- Holds one lower front corner of a robot's plastic shell to the steel floor. The shell's weight rests elsewhere.
- Datum: the middle of the lug's foot line on the floor plate, at its front face.
- A plastic block in the shell bears flat on that front face. Its M3 × 20 screw comes from the front, 24.15 mm above the floor, and passes through 14 mm of block. From 9 mm above the screw, the block reaches back over the lug.
- A bumper rail, 9.5 mm high, curves past on the floor in front: 11 mm clear of the front face at its inner edge, 0.4 mm at its outer edge.
- Load: a 200 N hand pull on the shell, forward or back, at the screw.
- The floor is weldable 6.35 mm steel plate, coated after welding.
- Indoors, dry.
- 600 a year, two per robot.

A small upright tab is enough: one screw, one flat face, one welded foot. It is laser cut from the floor's own 6.35 mm S355, so it needs no other stock and welds like the rest of the chassis.

The screw has 20 − 14 = 6 mm left for thread. The plate's 6.35 mm takes all of it, twice the screw's diameter, without a nut that nobody could reach behind the shell. The laser leaves the hole out: it is drilled 2.5 mm and tapped after welding, so its height does not depend on how the tab was tacked.

The tab is 22 mm wide and just clears the rail; its front weld stops 8 mm short of the outer edge, where there is no room for a bead. A 200 N pull at 24.15 mm bends the foot with 4.8 N m, about 33 MPa. It ends 8 mm above the screw, 1 mm below the block's overhang, with its top corners rounded to 4 mm.

CAD program (build123d, mm):

```python
"""Shell lug, drawn lying flat: y is up from the floor, the back face is at z = 0 and the front face, with the brief's datum, at z = 6.35."""

import math
from build123d import *

CHEEK_SCREW_Z = 58.5
FLOOR_UNDER = 28
CHASSIS_T = 6.35
FLOOR = FLOOR_UNDER + CHASSIS_T
LUG_W = 22


def both_halves(corners):
    return corners + [(-x, y, r) for x, y, r in reversed(corners) if x]


def outline(corners, inset=0.0):
    """A polygon with rounded corners, drawn in by inset."""
    points = [Vector(x, y) for x, y, _ in corners]
    turns = []
    for k, (_, _, radius) in enumerate(corners):
        come = (points[k] - points[k - 1]).normalized()
        go = (points[(k + 1) % len(points)] - points[k]).normalized()
        half = math.atan2(come.cross(go).Z, come.dot(go)) / 2
        inward = Vector(-come.Y - go.Y, come.X + go.X).normalized()
        corner = points[k] + inward * (inset / math.cos(half))
        r = math.copysign(radius, half) - inset if radius else 0
        turns.append((corner - come * r * math.tan(half), corner + inward * r * (1 / math.cos(half) - 1), corner + go * r * math.tan(half)))
    with BuildSketch() as sketch:
        with BuildLine():
            for k, turn in enumerate(turns):
                Line(turns[k - 1][2], turn[0])
                if corners[k][2]:
                    ThreePointArc(*turn)
        make_face()
    return sketch.sketch


heights = [CHEEK_SCREW_Z]
thread = 3

top = max(heights) + 8 - FLOOR
with BuildPart() as part:
    extrude(outline(both_halves([(LUG_W / 2, 0, 0), (LUG_W / 2, top, 4)])), CHASSIS_T, dir=(0, 0, 1))
    with Locations([(0, z - FLOOR) for z in heights]):
        Hole(thread / 2)

result = part.part
```
